The roller brush of a washing robot turns at 250 rpm, and at its undriven end this piece carries it in a ball bearing. The roller is an aluminium tube, 40 mm outside and 36 mm inside, with 5.5 mm holes through both walls 15 mm from its end, where two M5 screws guide the brush sleeve; the sleeve has a 40.2 mm bore and is slid on over this end. Counted outward from the tube's end, the bearing (15 × 32 × 9 mm) sits from 6 to 15 mm in a plate that ends at 18 mm, and must allow 1 mm of end play; driving the brush against an edge loads it with 200 N, all in dirty water, for 300 robots a year.

It needs a plug for the tube, a journal for the bearing and threads for two screws. Stainless 303 turns well and doesn't rust in the wet bearing.

- **Plug.** It is 50 mm long and 35.85 mm across, which leaves a 0.075 mm gap for epoxy. A long bond keeps the journal in line with the tube.
- **Hollow.** A 28 mm bore, 46 mm deep, saves about 0.23 kg and leaves 3.9 mm of wall for the M5 threads.
- **Collar.** It stops against the tube's end. At 39.5 mm it lets the sleeve slide over.
- **Journal.** It is 15.01 mm across, and the bearing is pressed on against its shoulder, from 5 to 14 mm. The inner ring turns with the roller while the load stands still, so on a journal 0.02 mm loose it would creep round, and dirty water would help it to grind the steel away. The outer ring slides instead: the plate's designer is asked to bore the seat to 32.02 mm at this end rather than 31.98 mm. The ring stands 1 mm short of the seat's floor at 15 mm; that is the end play, and takes up errors in the roller's length. At 32 mm across, the bearing lets the sleeve slide over too.

Bending is small: 200 N × 4.5 mm on 330 mm³ is 2.7 MPa at the shoulder.

The model, in OpenSCAD:

```openscad
// Idle stub.

$fn = 96;
eps = 0.01;

LEAD_IN = 0.5;
JOURNAL_PRESS = 0.01;  // by which a journal is tight in its bearing's inner ring
B6002 = [15, 32, 9];
HEAD_X = 606;
PLATE_T = 12;
BRUSH_L = 1200;
TUBE_D = 40;
TUBE_WALL = 2;
STUB_PLUG = 50;
STUB_BORE = 28;
STUB_SCREW = 15;
// the stubs are bonded into the tube; the idle one's bearing slides in its plate
BOND_LINE = 0.075;
STUB_END_PLAY = 1;

STUB_SHOULDER = HEAD_X - BRUSH_L / 2;
STUB_HOLLOW = STUB_PLUG - 4;

plug_r = TUBE_D / 2 - TUBE_WALL - BOND_LINE;
flange_r = (TUBE_D - 0.5) / 2;
flange_t = 2;
collar_r = 19.5 / 2;
collar_z = STUB_SHOULDER - STUB_END_PLAY;
journal_r = (B6002[0] + JOURNAL_PRESS) / 2;
journal_z = STUB_SHOULDER + PLATE_T;

// The shaft, with its outer corners chamfered.
module shaft() {
    rotate_extrude()
        polygon([
            [0, -STUB_PLUG],
            [plug_r - LEAD_IN, -STUB_PLUG],
            [plug_r, -STUB_PLUG + LEAD_IN],
            [plug_r, 0],
            [flange_r - LEAD_IN, 0],
            [flange_r, LEAD_IN],
            [flange_r, flange_t - LEAD_IN],
            [flange_r - LEAD_IN, flange_t],
            [collar_r, flange_t],
            [collar_r, collar_z - LEAD_IN],
            [collar_r - LEAD_IN, collar_z],
            [journal_r, collar_z],
            [journal_r, journal_z - LEAD_IN],
            [journal_r - LEAD_IN, journal_z],
            [0, journal_z]
        ]);
}

module stub() {
    difference() {
        shaft();
        translate([0, 0, -STUB_PLUG - eps])
            cylinder(d = STUB_BORE, h = STUB_HOLLOW + eps);
        translate([0, 0, -STUB_SCREW])
            rotate([0, 90, 0])
                cylinder(d = 5, h = TUBE_D, center = true);
    }
}

stub();
```
